One nut holds the solenoid coil on its valve. Service staff take it off by hand to change the coil, so it should need no tool.

Take the coil's outer end face as zero, outward positive. The steel core carries an M10x1 thread from -1.8 to 4.2 mm. An M5 exhaust port opens in the core's end and has to stay free. Round the core, the coil has a recess 13 mm across and 1.6 mm deep, with an O-ring just below it that nothing else holds in.

A wave washer, 13 mm inside and 21 mm outside, lies between nut and coil. It is 0.5 mm high when pressed and must stay centred.

The coil's end is 26 mm wide, and the nut should stay within it. Tightening torque is 0.6 Nm. The place is dusty and gets washed down, at -10 to 50 °C. Plan for 30,000 a year.

Hand tightening to 0.6 Nm asks for a large rim more than for strength. At 25 mm across, the fingers need 0.6 / 0.0125 = 48 N, and the nut stays within the coil's 26 mm. Eight shallow flutes give them hold. I mould it in PA6-GF30, which does not rust, with the thread on a core that unscrews.

The core stands out only 4.2 mm. A hub 12.6 mm across therefore carries the thread 1.6 mm further in, into the coil's recess, so about 5 mm engages. The torque pulls about 0.6 / (0.2 x 0.010) = 300 N, or 300 / (π x 10 x 5 / 2) = 4 MPa of shear in the thread. The hub also keeps the O-ring from creeping out.

The hub centres the wave washer too, with 0.2 mm of play all round, and the washer lies in a recess 21.6 mm across and 0.3 mm deep. The nut is open right through and flares to 12.6 mm at its outer face, so the exhaust port stays free. Eight round pockets behind the face thin the plastic.

CAD program (build123d, mm):

```python
"""Coil nut. z points outward from its inner face, which lies 0.2 mm outside the coil's end face."""

import math
from build123d import *

DRAFT = 1
WALL = 2
TUBE_D = 10
NUT_D, NUT_T, NUT_FLUTES, NUT_MOUTH = 25, 4.8, 8, 12.6
NUT_HUB_D, NUT_HUB_L = 12.6, 1.6  # carries the thread on into the coil
WAVE_D = 21
WAVE_RECESS = 0.3
ON_FLOOR = (Align.CENTER, Align.CENTER, Align.MIN)


def lean(length, angle=DRAFT):
    return length * math.tan(math.radians(angle))


def flutes(outside, count, radius, depth, length, start):
    """Finger grooves round a nut, deeper toward +z."""
    with BuildPart() as grooves:
        with PolarLocations(outside / 2 + radius - depth, count, start):
            Cone(radius, radius + lean(length), length, align=ON_FLOOR)
    return grooves.part


rim, thread = NUT_D / 2, TUBE_D / 2
with BuildPart() as nut:
    with BuildSketch(Plane.XZ):
        Polygon((thread, -NUT_HUB_L), (NUT_HUB_D / 2, -NUT_HUB_L), (NUT_HUB_D / 2, WAVE_RECESS),
                (WAVE_D / 2 + 0.3, WAVE_RECESS), (WAVE_D / 2 + 0.3, 0), (rim - 1, 0), (rim, 1),
                (rim - lean(NUT_T - 1), NUT_T), (NUT_MOUTH / 2, NUT_T), (thread, NUT_T - 1), align=None)
    revolve(axis=Axis.Z)
    add(flutes(NUT_D, NUT_FLUTES, 14, 0.6, NUT_T, 22.5), mode=Mode.SUBTRACT)
    with PolarLocations(8.3, NUT_FLUTES):  # cored from behind
        Cone(1.6, 1.5, NUT_T - WALL, align=ON_FLOOR, mode=Mode.SUBTRACT)

result = nut.part
```
